- The part that a needle closes on in the control valve of a gas stove.
- It goes into a pocket in the brass valve body: 5.0 mm in diameter and 5 mm deep, the last 0.6 mm only 4.8 mm. Below it a 3 mm hole feeds the gas.
- The body has been brazed at red heat before this part goes in, and is soft.
- The needle is brass, with a 12 degree cone (included angle) from 2.1 mm at its tip to 3.6 mm. It comes down on the pocket's axis until it meets the seat. A turn of the knob lifts it 0.5 mm, and wide open it stands 0.75 mm up.
- Forced shut by hand, the needle pushes with about 400 N.
- Propane at up to 1.2 bar; no gas may pass round the outside.
- The burner's jet is 0.4 mm, and the seat must not throttle it when open.
- 180,000 a year.

A seat cut straight into the body would be as soft as the body after brazing. A separate ring, turned from free-cutting brass bar and pressed in cold, keeps the bar's hardness.

Its outside is 5.03 mm, so it presses tight into the 5.0 mm pocket and seals there. The first 1.2 mm tapers to 4.4 mm, which starts it straight and clears the narrow bottom of the pocket.

Inside, a matching 12 degree cone runs from 3 mm at the mouth to 2 mm. The needle lies in it on a band instead of a sharp edge. Seen from the end, the band between 2.1 and 3 mm is 3.6 mm², so 400 N gives at most 111 MPa, well under the hard bar's yield. The 2 mm way through has 25 times the jet's area. The narrowest place is the ring gap round the needle's tip: with the needle 0.75 mm up, the cone is 2.26 mm wide there, which leaves 0.54 mm² round the 2.1 mm tip. That is still 4 times the jet's 0.126 mm², so the jet sets the flow. Cone and outside are turned in one chucking, so that they share an axis.

The part in CadQuery (millimetres):

```python
"""Valve seat, its mouth up. z = 0 is the shoulder of the valve body, 16.15 mm above the mouth; the 5.5 mm chamber over the pocket ends 16 mm below that shoulder."""

from math import radians, tan
import cadquery as cq

CHAMBER_L = 16
CHAMBER_D = 5.5
SEAT_MOUTH, SEAT_D, SEAT_ANGLE = 3, 2, 12  # the needle lies in a matching cone: a simmer at 75 degrees of the knob, half flame at 130, full from 360
POCKET_D, POCKET_PILOT, SEAT_L, SEAT_FIT = 5, 4.8, 5, 0.03  # the seat is pressed in after brazing, and so stays hard
POINT = 0.3  # depth of a drill's point, in diameters
SEAT_Z = -CHAMBER_L - POINT * (CHAMBER_D - POCKET_D)
POCKET_Z = SEAT_Z - SEAT_L


def on_seat(d):
    """The point of the seat's cone at diameter d."""
    return d, SEAT_Z + (d - SEAT_MOUTH) / 2 / tan(radians(SEAT_ANGLE / 2))


SEAT_OUTSIDE = [(POCKET_PILOT - 0.4, POCKET_Z), (POCKET_D + SEAT_FIT, POCKET_Z + 1.2), (POCKET_D + SEAT_FIT, SEAT_Z)]
profile = [*SEAT_OUTSIDE, on_seat(SEAT_MOUTH), on_seat(SEAT_D), (SEAT_D, POCKET_Z)]

result = (
    cq.Workplane("XZ")
    .polyline([(d / 2, z) for d, z in profile])
    .close()
    .revolve(360, (0, 0), (0, 1))
)
```
